- Moving iron of a breaker's short-circuit release. A coil round its tube pulls it up against a fixed core.
- Datum: the tube's inner floor, where it rests.
- Tube bore: 4.72 at the floor, widening slightly to 4.9.
- Core: a steel ring face at 10.2 above the floor, 3.5 inside and 4.9 outside.
- Yoke: steel, round the tube from 0 to 1.2 above the floor, with a hole of 6.7.
- On its upper end rests a striker's head, 3.2 across, pressed down by a spring: 2 N at rest, about 3 N at the top.
- On the way up the striker meets the trip lever, which takes another 6 N to turn.
- Needed stroke: at least 2.7.
- It must stay down at 1,140 ampere-turns and rise at 2,280 (rms, 50 Hz).
- It may sit unused for years in damp air, then has to move at once.
- Quantity: 2,000,000 a year.

Low-carbon steel conducts the field well and heads easily, so the plunger is a plain cylinder, squared up from wire in one blow.

**Diameter 4.5 mm.** This leaves 0.11 mm a side at the tightest end of the tube, enough to stay free with a 5 µm zinc coat.

**Length 7.2 mm.** It leaves a 3 mm stroke to the core.

**Pull.** The field crosses two gaps: 3 mm to the core, and the tube's wall to the yoke, which counts as 0.84 mm more. With an area of 15.9 mm² and g = 3.84 mm, μ₀(NI)²A/2g² gives a mean of 0.9 N at 1,140 ampere-turns. Alternating current peaks at twice that, 1.8 N, still less than the spring's 2 N. At 2,280 the mean is 3.5 N and the peak 7 N, so the plunger starts. But as it rises it leaves the yoke, and after 1.2 mm it is out of it, so the second gap grows while the first shrinks. The peaks get no higher than 7.2 N and then fall, while spring and lever together take at least 8 N: the pull doesn't turn the lever. The yoke therefore needs a collar up to 4.2 mm above the floor, which stays round the plunger for the whole stroke; the tube's wall has to make room for it. The peaks at rest then grow to about 2.5 N and 10 N, so the spring must press with 3 N at rest, which makes 9 N with the lever. These ideal figures leave out stray field, so the trip current has to be tested.

**Ends.** Both edges are rounded by 0.3 mm, so they don't scrape the tube. The flat left is 3.9 mm across. It carries the striker's whole head and still lands on the core's ring. Both ends are alike, so it can't go in upside down.

The part in build123d (millimetres):

```python
"""Plunger."""

from build123d import *

PLUNGER_D = 4.5
PLUNGER_L = 7.2


def outline(points):
    """A flat face through corners (x, y) or (x, y, radius)."""
    with BuildSketch() as sketch:
        with BuildLine():
            Polyline([p[:2] for p in points], close=True)
        make_face()
        for x, y, radius in (p for p in points if len(p) == 3):
            fillet(sketch.vertices().sort_by_distance((x, y, 0))[0], radius)
    return sketch.sketch


def lathe(profile):
    """A round piece about Z from its (radius, z) corners."""
    with BuildPart() as part:
        with BuildSketch(Plane.XZ):
            add(outline(profile))
        revolve(axis=Axis.Z)
    return part.part


r = PLUNGER_D / 2

result = lathe([(0, 0), (r, 0, 0.3), (r, PLUNGER_L, 0.3), (0, PLUNGER_L)])
```
